A tracked slope mower has two forward frame rails with its cutting deck hung below. This part ties the rails together and closes the space between them. Lengths count from the rails' front ends, heights from their tops.

- Rails: inner faces 680 mm apart, top corners rounded 8 mm. A bumper bar closes against their front ends.
- A sloping panel tongue, 412 mm wide, comes down from the rear. Its underside lands 58 mm below the rail tops at 767 mm, and its top rises through rail-top level at about 876 mm.
- Two deck-locating lugs, 10 mm thick, are welded underneath at 129 mm, 241 mm either side of the middle. Their pins lie 186 mm below the rail tops and pull lengthwise with 0.5 kN each.
- At 408 mm a cross shaft below reaches up to 92 mm under the rail tops. Its cranks, more than 250 mm from the middle, swing up to 18 mm under them.
- Accessories must bolt on with M12 at several places.
- Wet grass and washing; 300 a year.

The part has to bridge 680 mm, receive the tongue 58 mm down and stiffen the rails. One sheet with four right-angle bends does all three: a channel 422 mm wide inside, with a flange out to each rail.

I use 4 mm S235, laser cut and bent, since it is welded to steel rails and needs no special tooling. The floor's top lies 58 mm down, so the tongue lands on it with 5 mm free at each side. Its underside is at 62 mm, which leaves 30 mm over the cross shaft. The flanges are only 4 mm deep there and clear the cranks by 14 mm.

The flanges reach 1 mm past the rails' faces, into their rounded corners, where the weld goes. The lugs stand under the flanges, close enough to the channel's sides to be braced against them.

The length is 897 mm. It starts 4 mm behind the rail ends, clear of the bumper bar, and ends 25 mm beyond the point where the tongue passes rail-top level. There are ten slots of 26 × 14 mm for M12 bolts in the flanges and ten in the sides. The foremost pair in the flanges lies over the lugs, which block it.

The part in CadQuery (millimetres):

```python
"""Trough.

x runs to the rear, y to the right from the middle, z up.
The rails' front ends are at x = -1442, their tops at z = 523.
"""

import cadquery as cq

SIDES = (-1, 1)  # left, right
WALL_Y = 340
RAIL_TOP = 523
TROUGH_T, TROUGH_HALF, TROUGH_FLOOR, TROUGH_X = 4, 211, 465, (-1438, -541)
TROUGH_SLOTS = [-1340 + 122 * k for k in range(5)]

line = [
    (TROUGH_HALF, TROUGH_FLOOR),
    (TROUGH_HALF, RAIL_TOP),
    (WALL_Y + 1, RAIL_TOP),
    (WALL_Y + 1, RAIL_TOP - TROUGH_T),
    (TROUGH_HALF + TROUGH_T, RAIL_TOP - TROUGH_T),
    (TROUGH_HALF + TROUGH_T, TROUGH_FLOOR - TROUGH_T),
]
trough = (
    cq.Workplane("YZ", origin=(TROUGH_X[0], 0, 0))
    .polyline(line + [(-y, z) for y, z in line[::-1]])
    .close()
    .extrude(TROUGH_X[1] - TROUGH_X[0])
    # the bends: inner radius one thickness, outer radius two
    .edges("|X and (not (<Z or >Z or <Y or >Y))")
    .fillet(TROUGH_T)
    .edges("|X and (<Z or >Z) and (not (<Y or >Y))")
    .fillet(2 * TROUGH_T)
)

top_slots = (
    cq.Workplane("XY", origin=(0, 0, RAIL_TOP))
    .pushPoints([(x, side * 240) for x in TROUGH_SLOTS for side in SIDES])
    .slot2D(26, 14)  # for accessories
    .extrude(-TROUGH_T)
)
side_slots = (
    cq.Workplane("XZ")
    .pushPoints([(x + 61, (RAIL_TOP + TROUGH_FLOOR) / 2 - 2) for x in TROUGH_SLOTS])
    .slot2D(26, 14)
    .extrude(TROUGH_HALF + TROUGH_T, both=True)
)

result = trough.cut(top_slots).cut(side_slots)
```
